Two identical conductors are needed in each limit-contact gauge, 20,000 a year. Each takes 1 A, at up to 380 V, from a terminal to the fixed outer end of a contact arm's spiral spring, and holds that end still against 5 mN.

Origin is the arms' axle, x to the right, y up, with depth measured from the spiral's mid-plane. The terminal is an M3 thread in the left flank of a plastic column, at x = -8, y = -33, 3.4 mm in front of the mid-plane. The flank ends at y = -24, where the column slopes inward. A guide slot, 1.3 mm wide and centred on the mid-plane, stands at y = -17 and is open from x = -4.8 to -7.

The spiral ends at 8 mm radius, 70° anticlockwise from x, and its coils lie inside that radius. A driving pin sweeps everything beyond 9.8 mm radius, except in the bottom quarter. Around the axle, 1.7 mm is free on either side of the mid-plane. -60 to +60 °C.

One strip from screw to spiral avoids any joint on the way. It is blanked and bent from 0.4 mm nickel silver, which conducts, solders well and needs no plating.

The ear is 6 mm wide with a 3.2 mm hole for the terminal screw. From its edge runs a strip 1.2 mm wide, set off by 3.4 mm so that it lies in the spiral's plane. It fits the guide slot with 0.1 mm play and leaves 1.1 mm free on either side near the axle.

The strip follows the flank, leans in by 20° at the column's knee and turns back by 65° close to the axle. It then wraps 170° round it at 8 mm inside radius. Its outside is at 8.4 mm, so the driving pin passes 1.4 mm away. The wrap runs 15° past the spiral's end, about 2 mm, which leaves length for the solder.

The strip is 57 mm long with a section of 0.48 mm². That makes about 0.04 Ω, or 0.04 W at 1 A.

The model, in FreeCAD:

```python
"""Feed strip.

The origin is the centre of the screw hole, on the face that lies against the column's flank:
x runs up the flank, y toward the back of the gauge and z out from the column, to the left.
Only COLUMN_KNEE, TERMINAL_Y and the points knee, onto and elbow are in the brief's axes, from the arms' axle.
TERMINAL_Z and SPIRAL_Z are depths from the back of the case, one for each of the two strips; only their difference, 3.4 mm, counts here.
"""

import FreeCAD as App
import Part
from FreeCAD import Vector
from math import cos, radians, sin, tan


def polar(r, angle):
    return Vector(r * cos(radians(angle)), r * sin(radians(angle)), 0)


def k_factor(radius, t):
    return 0.38 if radius <= t else 0.43 if radius <= 3 * t else 0.5


def allowance(angle, radius, t):
    return radians(abs(angle)) * (radius + k_factor(radius, t) * t)


SPIRAL_OUT = 8
COLUMN_W = 16
COLUMN_KNEE = -24
TERMINAL_Y = -33
TERMINAL_Z = (48.2, 59.6)
SPIRAL_Z = (44.8, 56.2)
FEED_WRAP = 170
FEED_W = 1.2


def feed_strip_sheet(t=0.4, r=1, lean=20, back=65):
    """From a terminal screw up the column, inside the driving pin's path and round the axle to the spiral's outer end."""
    y0, y1 = (TERMINAL_Z[0] - SPIRAL_Z[0] + side * FEED_W / 2 for side in (-1, 1))
    knee, onto = Vector(-COLUMN_W / 2, COLUMN_KNEE, 0), polar(SPIRAL_OUT, 180 + back - lean)
    up, over = polar(1, 90 - lean), polar(1, 90 + back - lean)
    elbow = knee + up * ((onto - knee).cross(over).z / up.cross(over).z)
    at_knee, at_elbow = r * tan(radians(lean / 2)), (r + t) * tan(radians(back / 2))
    x, bends = 0, []
    for run, angle, radius in [(COLUMN_KNEE - TERMINAL_Y - at_knee, -lean, r),
                               ((elbow - knee).Length - at_knee - at_elbow, back, r),
                               ((onto - elbow).Length - at_elbow, -FEED_WRAP, SPIRAL_OUT)]:
        bend = allowance(angle, radius, t)
        x += run + bend
        # the flange lies to the left of the line
        bends.append((Vector(x - bend / 2, y1, 0), Vector(x - bend / 2, y0, 0), angle, radius))
    corners = [(-3, -2.7, 1), (3, -2.7, 1), (3, y0, 1), (x + 0.5, y0), (x + 0.5, y1), (-3, y1, 1)]
    return t, corners, [(3.2, 0, 0)], bends


def plate(corners, t):
    """A flat plate through corners (x, y) or (x, y, radius)."""
    points = [Vector(c[0], c[1], 0) for c in corners]
    solid = Part.Face(Part.makePolygon(points + points[:1])).extrude(Vector(0, 0, t))
    for r in {c[2] for c in corners if len(c) > 2}:
        middles = [Vector(c[0], c[1], t / 2) for c in corners if c[2:] == (r,)]
        edges = [e for e in solid.Edges if any(e.CenterOfMass.distanceToPoint(m) < 1e-6 for m in middles)]
        solid = solid.makeFillet(r, edges)
    return solid


def folded(flat, bend, t):
    """A sketched bend: the flange swings about the bend's axis, and the bend zone becomes an arc."""
    start, end, angle, radius = bend
    span = allowance(angle, radius, t)
    line = end - start
    along = line * (1 / line.Length)
    out = Vector(0, 0, 1).cross(along)
    root = start - out * (span / 2)
    centre = root + Vector(0, 0, radius + t if angle > 0 else -radius)
    rise = Vector(0, 0, t)
    section = Part.Face(Part.makePolygon([root, root + line, root + line + rise, root + rise, root]))

    cut = flat.cut(section.extrude(out * span))
    base, flange = sorted(cut.Solids, key=lambda s: s.distToShape(section)[0])
    arc = section.revolve(centre, along if angle > 0 else along * -1, abs(angle))
    flange = flange.translated(out * -span).rotated(centre, along, angle)
    return base.fuse([arc, flange]).removeSplitter()


t, corners, holes, bends = feed_strip_sheet()

part = plate(corners, t)
for d, x, y in holes:
    part = part.cut(Part.makeCylinder(d / 2, t, Vector(x, y, 0)))
for bend in reversed(bends):
    part = folded(part, bend, t)

result = part
Part.show(result)
```
